First gear of a servo's reduction, on the motor shaft. Heights are from the motor's mounting face. The shaft is 1.5 mm, ends at 4.5 mm and has a straight knurl 1.56 mm across over its last 2.5 mm. A boss 5 mm across surrounds it up to 1.2 mm. The mating wheel is hardened steel with 50 teeth, module 0.3, 20° and no profile shift. Its axis is 9.1 mm away and its teeth lie between 3.5 and 4.4 mm. The ratio is 5 : 1. The motor stalls at 17 mN m and runs at up to 15,000 rpm, greased. The pinion turns in a pocket 5 mm across, open toward the wheel. We need 200,000 a year.

Five to one against 50 teeth means 10 teeth. The stall force is 0.017 / 0.0015 = 11 N, low enough for brass. C360 turns and hobs quickly from bar and runs well against hardened steel.

Ten teeth would be undercut at standard proportions. A profile shift of +0.35 nearly removes that and also opens the centre distance from 9.0 to the required 9.1 mm. The tips come to 3.77 mm, well inside the pocket.

The root circle is 2.46 mm, which leaves 0.48 mm of metal round the 1.5 mm bore. The bore presses over the knurl, so no screw or key is needed. A small countersink at one end leads it on.

The length of 2.5 mm uses the whole knurl for grip, though the wheel needs only 0.9 mm. It also leaves 0.8 mm clear above the motor's boss.

The part in CadQuery (millimetres):

```python
"""Motor pinion, drawn upside down: z = 0 is its outer end, 4.5 mm above the motor's mounting face, and the countersunk end faces the motor."""

import math
import cadquery as cq

EDGE_BREAK = 0.15
PRESSURE_ANGLE, BACKLASH = 20, 0.015  # off each gear's teeth
TOPPING = 0.04  # off the tip circle of a shifted pinion, so that its teeth keep a land
MOTOR_PINION = (0.3, 10, 0.35)
MOTOR_PINION_H = 2.5
MOTOR_SHAFT_D = 1.5


def tip_d(gear):
    module, teeth, shift = gear
    return module * (teeth + 2 + 2 * shift) - TOPPING * (shift > 0)


def teeth_outline(gear):
    """An involute gear with one tooth on +x."""
    module, teeth, shift = gear
    pressure = math.radians(PRESSURE_ANGLE)
    base, tip = module * teeth / 2 * math.cos(pressure), tip_d(gear) / 2
    root = module * (teeth / 2 - 1.25 + shift)
    thickness = module * (math.pi / 2 + 2 * shift * math.tan(pressure)) - BACKLASH
    pitch = 2 * math.pi / teeth

    def polar(radius, angle):
        return (radius * math.cos(angle), radius * math.sin(angle))

    def flank(radius, side, k):
        roll = math.acos(min(base / radius, 1))
        half = thickness / (module * teeth) + math.tan(pressure) - pressure - math.tan(roll) + roll
        return polar(radius, side * half + k * pitch)

    blend = root + 0.35 * module  # where the hob's round tip leaves the flank
    foot = max(base, blend)
    radii = [foot + (tip - foot) * share for share in (0, 0.15, 0.4, 0.7, 1)]
    outline = cq.Workplane("XY").moveTo(*flank(blend, -1, 0))
    for k in range(teeth):
        if blend < base:
            outline = outline.lineTo(*flank(base, -1, k))
        outline = (
            outline.spline([flank(r, -1, k) for r in radii[1:]], includeCurrent=True)
            .threePointArc(polar(tip, k * pitch), flank(tip, 1, k))
            .spline([flank(r, 1, k) for r in radii[-2::-1]], includeCurrent=True)
        )
        if blend < base:
            outline = outline.lineTo(*flank(blend, 1, k))
        outline = outline.threePointArc(polar(root, (k + 0.5) * pitch), flank(blend, -1, k + 1))
    return outline.close()


body = (
    teeth_outline(MOTOR_PINION)
    .extrude(MOTOR_PINION_H)
    .faces(">Z")
    .workplane(origin=(0, 0, 0))
    .cskHole(MOTOR_SHAFT_D, MOTOR_SHAFT_D + 2 * EDGE_BREAK, 90)
)

result = body
```
